One part must carry each rotor drive of a 122 g toy quadcopter and serve as its foot; 400,000 a year. z is from the floor, x outward from the rotor's axis. Two 4 x 2 mm bushes sit on the axis, undersides at z 27.2 and 41.1. A 1.5 mm shaft runs in them, with a loose 2.2 mm sleeve on it between them. The 7 x 21 mm motor stands on z 25.6 at x −12.6, its 4.6 mm pinion below it. The 22.2 mm gear turns at z 21.2 to 23.2, with a 3.5 mm hub up to 27. The pod's floor, top at 20.9, has a 25.8 mm opening with a lobe for the pinion and a 1.6 mm notch out to x 13.95. Its shoulder's underside is at 32.6; its roof has a 6.4 mm hole. A 3.6 mm screw post ends at x −23.1, z 27.4. Thrust is 0.45 N, motor heat 2 W; a 1 m drop may hit one foot.

Motor and shaft must keep their 12.6 mm spacing, so one moulding holds both. PA6 stands the motor's heat, the bushes' oil and hard landings.

The motor's socket grips with 6.9 mm bands, 2 mm high, below and above two side windows. Two slides form the windows, which also let air reach the can. The shaft's tower has 3.95 mm seats for the bushes. Each seat ends at a step, so thrust pushes the lower bush home instead of out.

A ring surrounds the gear with about 0.25 mm of room. Four lugs on it rest on the pod's floor. The foot grows out of the ring, 15 mm wide at the root and narrowing to a rounded tip, curved and ribbed for stiffness. Its rib fits the notch and stops the carrier turning. Above it a fin ends 0.15 mm under the pod's shoulder, which takes thrust and landings. A flat tail with a 2.1 mm hole reaches the screw post. The foot's rib hangs in the lower mould half, so it narrows downward, from 1.35 mm at the ring to 0.9 mm at its lower end. With the draft of the ribs above, it would be 0.4 mm wider at its lower end than at the ring, and lock in the mould. In the 1.6 mm notch it is 1.3 mm wide. Whether the foot survives the drop is to be tested.

The part in build123d (millimetres):

```python
"""Carrier."""

import functools
import math
from build123d import *

BASE = (Align.CENTER, Align.CENTER, Align.MIN)
DRAFT = 1
RIB_DRAFT = 0.6
SPAN = 160
ARM = SPAN / math.sqrt(2)
WALL = 0.9
SEAM = 30
SHOULDER = 33.5
POD_BOTTOM = 20  # the length of the feet
CLEAR_D = 2.1
MODULE = 0.4
PINION_TEETH = 9
GEAR_TEETH = 54
CENTRES = MODULE * (PINION_TEETH + GEAR_TEETH) / 2
GEAR_Z = 21.2
GEAR_HUB_H = 5.8
MOTOR_D = 7
END_FLOAT = 0.2
BUSH_D = 4
BUSH_L = 2
BUSH_GRIP = 0.05
DECK = 24.5
DECK_T = 1.1
MOTOR_SEAT = 2
MOTOR_GRIP = 0.1
MOTOR_Z = DECK + DECK_T
SOCKET_D, SOCKET_TOP, WINDOW_W = 9.1, 41, 5
WINDOW_ZS = (MOTOR_Z + MOTOR_SEAT, SOCKET_TOP - MOTOR_SEAT)
FIN_TOP = SHOULDER - WALL - 0.15
TOWER_D, TOWER_TOP, TOWER_BORE, WEB_TOP = 5.8, 43, 3, 39
RING_IN, RING_OUT, RING_LUG_R, PINION_ROOM = 11.3, 12.8, 13.4, 5.4
FOOT_ROOT_W, FOOT_TIP_W, FOOT_RIB_R = 15, 5, 13.8
TAIL_U, TAIL_Z, TAIL_W, TAIL_T = 90, 27.4, 5.8, 1.1
LOWER_BUSH_Z = GEAR_Z + GEAR_HUB_H + END_FLOAT
UPPER_BUSH_Z = TOWER_TOP + 0.1 - BUSH_L


def tan(degrees):
    return math.tan(math.radians(degrees))


def rod(d, z0, z1, mode=Mode.ADD):
    """A plain round between two heights."""
    with Locations((0, 0, min(z0, z1))):
        Cylinder(d / 2, abs(z1 - z0), align=BASE, mode=mode)


def pillar(d, root, tip, mode=Mode.ADD, draft=RIB_DRAFT):
    """A boss or core pin: d at its tip, with draft toward its root."""
    radii = (d / 2 + abs(tip - root) * tan(draft), d / 2)
    with Locations((0, 0, min(root, tip))):
        Cone(*(radii if root < tip else radii[::-1]), abs(tip - root), align=BASE, mode=mode)


def block(w, l, z0, z1, mode=Mode.ADD):
    """A plain box between two heights."""
    with Locations((0, 0, min(z0, z1))):
        Box(w, l, abs(z1 - z0), align=BASE, mode=mode)


def rib(w, l, root, tip, mode=Mode.ADD):
    """A rib or pocket: w x l at its tip, with draft toward its root."""
    grow = 2 * abs(tip - root) * tan(RIB_DRAFT)
    add(Solid.make_loft([Pos(0, 0, z) * Wire.make_rect(w + g, l + g) for z, g in ((root, grow), (tip, 0))], ruled=True), mode=mode)


def gusset(*points, hangs=False):
    """A rib with draft that stands along x, from the corners of its side (x, z). One that hangs narrows downward."""
    heights = [z for x, z in points]
    ends = (min(heights) - 1, max(heights) + 1)
    with BuildPart() as web:
        with BuildSketch(Plane.XZ):
            Polygon(points, align=None)
        extrude(amount=WALL, both=True)
        rib(SPAN, WALL, *(ends[::-1] if hangs else ends), Mode.INTERSECT)
    add(web.part)


@functools.cache
def make_carrier():
    """Motor socket, shaft tower, gear ring, foot and tail in one, of nylon for the motor's heat, the bushes' oil and the landings.

    Its origin lies on the floor under the rotor.
    """
    tail_x, ring = TAIL_U - ARM, (DECK - POD_BOTTOM) * tan(DRAFT)
    leans = [(ring + POD_BOTTOM * tan(RIB_DRAFT), 0), (ring, POD_BOTTOM), (0, DECK), (0, MOTOR_Z)]
    with BuildPart() as carrier:
        with BuildSketch(Plane.XZ):
            Polygon(*[(RING_OUT - lean, z) for lean, z in leans], *[(RING_IN + lean, z) for lean, z in leans[::-1]], align=None)
        revolve(axis=Axis.Z)
        with BuildPart(mode=Mode.INTERSECT):
            block(3 * RING_OUT, 3 * RING_OUT, POD_BOTTOM, MOTOR_Z)
            with BuildSketch(Plane.YZ) as foot:
                Polygon((-FOOT_TIP_W / 2, 0), (FOOT_TIP_W / 2, 0), (FOOT_ROOT_W / 2, POD_BOTTOM), (-FOOT_ROOT_W / 2, POD_BOTTOM), align=None)
                fillet(foot.vertices().group_by(Axis.Y)[0], 2.4)
            extrude(amount=RING_OUT + 1)
        # The rib of the foot keys the carrier in the pod; four lugs rest on the pod's floor
        gusset((RING_OUT - 0.6, DECK), (RING_OUT - 0.6, 4), (RING_OUT, 4), (FOOT_RIB_R - 0.1, POD_BOTTOM - 3), (FOOT_RIB_R, DECK), hangs=True)
        with PolarLocations(RING_LUG_R - 0.6, 4, 45):
            rib(1.2, 1.4, DECK, POD_BOTTOM + WALL)
        with Locations((-CENTRES, 0)):
            pillar(PINION_ROOM, POD_BOTTOM, DECK, Mode.SUBTRACT)
            pillar(SOCKET_D, DECK, SOCKET_TOP, draft=DRAFT)
        pillar(TOWER_D, DECK, TOWER_TOP)
        with PolarLocations((RING_IN + 2.6) / 2, 3, -90, 270):
            block(RING_IN - 1.8, 2.4, DECK, MOTOR_Z)
        # A fin over the foot takes thrust and landings up into the pod's shoulder
        gusset((0, DECK), (RING_OUT - 0.1, DECK), (RING_OUT - 0.3, FIN_TOP), (RING_IN - 0.7, FIN_TOP), (RING_IN - 3, TAIL_Z), (TOWER_D / 2 - 0.5, SEAM), (0, SEAM))
        with Locations((-CENTRES / 2, 0)):
            rib(CENTRES - 4, WALL, DECK, WEB_TOP)
        with BuildSketch(Plane.XY.offset(TAIL_Z)):
            with Locations(((tail_x - CENTRES) / 2, 0)):
                SlotCenterToCenter(-CENTRES - tail_x, TAIL_W)
        extrude(amount=TAIL_T, taper=2 * DRAFT)
        gusset((tail_x + 2.2, TAIL_Z), (-CENTRES, TAIL_Z), (-CENTRES, SEAM + 3), (tail_x + 5, SEAM + 1), (tail_x + 2.2, TAIL_Z + TAIL_T))
        with Locations((tail_x, 0)):
            rod(CLEAR_D, TAIL_Z, SEAM, Mode.SUBTRACT)
        # The motor is gripped by straight bands under and over the windows; only the posts between them have draft
        with BuildPart(mode=Mode.SUBTRACT):
            with Locations((-CENTRES, 0)):
                pillar(MOTOR_D + 0.1, SOCKET_TOP, WINDOW_ZS[0])
                block(WINDOW_W, 2 * MOTOR_D, MOTOR_Z, SOCKET_TOP, Mode.SUBTRACT)
        with Locations((-CENTRES, 0)):
            rod(MOTOR_D - MOTOR_GRIP, MOTOR_Z, SOCKET_TOP, Mode.SUBTRACT)
            pillar(PINION_ROOM, MOTOR_Z, DECK, Mode.SUBTRACT, 3 * DRAFT)
            block(WINDOW_W, 2 * MOTOR_D, *WINDOW_ZS, Mode.SUBTRACT)
        # Bush seats at both ends of the tower
        pillar(TOWER_BORE, TOWER_TOP, LOWER_BUSH_Z, Mode.SUBTRACT)
        pillar(BUSH_D + 0.1, DECK, LOWER_BUSH_Z, Mode.SUBTRACT)
        rod(BUSH_D - BUSH_GRIP, DECK, LOWER_BUSH_Z + BUSH_L, Mode.SUBTRACT)
        rod(BUSH_D - BUSH_GRIP, UPPER_BUSH_Z, TOWER_TOP, Mode.SUBTRACT)
    return carrier.part


result = make_carrier()
```
